- Straps a landing-gear rail against a drone's belly, and carries one corner of the payload board.
- Datum: the belly's underside, on the rail's centreline.
- Rail: 16 mm wide, 10 mm high, touching the belly; bonded to this part as well.
- Belly screws: M3 × 8 from above, 12.5 mm either side of the centreline. The skin takes 1.4 mm of their length.
- Payload board: 2 mm thick, below the rail. One M3 × 6 screw from below, in line with one of the belly screws.
- Payload: a quarter of 10 N.
- Worst case: one leg lands first and levers the rail down on one saddle with about 270 N.
- Used outdoors. 1,200 a year.

The section is a U, the same all along, so I cut it by laser from 6 mm 6061-T6 plate, lying on its side. The ears are then drilled and tapped in a jig, and the piece is anodised.

The opening is 16.4 × 10 mm: 0.2 mm of glue at each side of the rail, and tops flush with the belly. Under the rail the floor is 2.5 mm thick. Taken as a simple beam with 270 N in the middle, it sees 270 × 16.4 / 4 / 6.25 mm³ = about 180 MPa, below the 275 MPa yield.

Each ear is 7.8 mm wide and tapped M3 through its full 12.5 mm. The belly screw enters 6.6 mm from above and the board screw 4 mm from below, so one thread serves both and they don't meet. The floor also holds the board 2.5 mm clear of the rail.

CAD program (build123d, mm):

```python
"""Rail saddle."""

import functools
from build123d import *

GLUE = 0.2  # bond line
RAIL_W = 16
RAIL_H = 10
SADDLE_T = 6
SADDLE_W = 32
SADDLE_FLOOR = 2.5
SADDLE_CORNER = 1
EAR_Y = 12.5
SADDLE_HOLES = [Pos(side * EAR_Y, SADDLE_FLOOR + RAIL_H, SADDLE_T / 2) * Rot(X=-90) for side in (-1, 1)]
HANGING = (Align.CENTER, Align.CENTER, Align.MAX)


@functools.cache
def make_rail_saddle():
    """It straps a leg rail to the belly and carries the payload board; x is across the rail and y up from the saddle's underside, which lies 12.5 mm below the belly."""
    with BuildPart() as saddle:
        with BuildSketch() as side:
            Rectangle(SADDLE_W, SADDLE_FLOOR + RAIL_H, align=(Align.CENTER, Align.MIN))
            fillet(side.vertices(), SADDLE_CORNER)
            with Locations((0, SADDLE_FLOOR)):
                Rectangle(RAIL_W + 2 * GLUE, RAIL_H, align=(Align.CENTER, Align.MIN), mode=Mode.SUBTRACT)
        extrude(amount=SADDLE_T)
        with Locations(SADDLE_HOLES):
            Cylinder(3 / 2, SADDLE_FLOOR + RAIL_H, align=HANGING, mode=Mode.SUBTRACT)
    return saddle.part


result = make_rail_saddle()
```
